Design the support for a small upright linear actuator that raises a clear shutter through a slot in a counter.

- Datum: x from the middle of the shutter, y up from the floor, z = 0 at the front face of the steel rail overhead. The rail's underside is at y = 861 mm.
- The actuator's back lies on z = 0. It has M5 threads, 9 mm deep, at (-45, 600) and (-45, 820).
- A guard switch lies on the same plane, with M5 threads at (-95, 805) and (-95, 825).
- Screws are M5 x 12, put in from behind.
- A post fills x = -20 to 20.
- The actuator pushes with up to 50 N. A 20 N knock at its lower screw may move it by 1 mm at most, as the shutter has 2 mm of play in its slot.
- Indoors, damp; 400 a year.

All four threads lie in one plane flush with the rail's face, so a flat plate hung from the rail's underside does the job with no bends. It is laser cut from S235, welded along its top edge and coated with the frame.

Stiffness sets the thickness. The lower screw is 261 mm below the weld. Taking the plate as 50 mm wide all the way, 6 mm gives 20 x 261³ / (3 x 206,000 x 900) = 0.64 mm. At 3 mm it would move eight times as far. The 6 mm also leaves an M5 x 12 screw 6 mm of thread in the actuator.

The plate is 95 mm wide at the top, where the switch sits beside the actuator, and tapers to 50 mm at the foot. Its right edge stops at the post. The holes are 5.5 mm, and the free lower corners have a 10 mm radius.

The part in build123d (millimetres):

```python
"""Shutter bracket. Hangs from the upper rail."""

from build123d import *

CABINET_TOP = 901
TUBE = 40
TAB_THICK = 6
SHUTTER_STROKE = 230
AXIS_X = -45
AXIS_TOP = 855
AXIS_STOP = 10
AXIS_HOLES = (600, 820)
SLIDER_LENGTH = 60
SLIDER_Y = AXIS_TOP - AXIS_STOP - SHUTTER_STROKE - SLIDER_LENGTH / 2
SWITCH_HOLES = [(0, -10), (0, 10)]
SWITCH_AT, BRACKET_X = (-95, SLIDER_Y + SHUTTER_STROKE), (-115, -TUBE / 2)
CLEAR = {2: 2.4, 2.5: 2.9, 3: 3.4, 4: 4.5, 5: 5.5, 6: 6.6, 8: 9}
CUT, CENTRE = Mode.SUBTRACT, [(0, 0)]


def across(axis, at):
    return {"x": Plane.YZ, "y": Plane.ZX, "z": Plane.XY}[axis].offset(at)


def spot(axis, point):
    return (point[1], point[0]) if axis == "y" else (point[0], point[1])


def outline(axis, at, points):
    """A polygon; a third number at a point is the radius of that corner."""
    with BuildSketch(across(axis, at)) as sketch:
        corners = [spot(axis, p) for p in points]
        turn = sum(a[0] * b[1] - a[1] * b[0] for a, b in zip(corners, corners[1:] + corners[:1]))
        Polygon(*corners[::1 if turn > 0 else -1], align=None)
        for p in points:
            if len(p) > 2 and p[2]:
                fillet(sketch.vertices().sort_by_distance((*spot(axis, p), 0))[0], p[2])
    return sketch.sketch


def discs(axis, at, d, places=CENTRE, bore=0):
    with BuildSketch(across(axis, at)) as sketch:
        with Locations(*[spot(axis, p) for p in places]):
            Circle(d / 2)
            if bore:
                Circle(bore / 2, mode=CUT)
    return sketch.sketch


def bracket_screws():
    return [(AXIS_X, y) for y in AXIS_HOLES], [(SWITCH_AT[0] + x, SWITCH_AT[1] + y) for x, y in SWITCH_HOLES]


with BuildPart() as bracket:
    (x0, x1), low, top = BRACKET_X, AXIS_HOLES[0] - 20, CABINET_TOP - TUBE
    extrude(outline("z", -TAB_THICK, [(2 * AXIS_X - x1, low, 10), (x1, low, 10), (x1, top), (x0, top), (x0, SWITCH_AT[1] - 35, 10)]), TAB_THICK)
    extrude(discs("z", -TAB_THICK, CLEAR[5], sum(bracket_screws(), [])), TAB_THICK, mode=CUT)

result = bracket.part
```
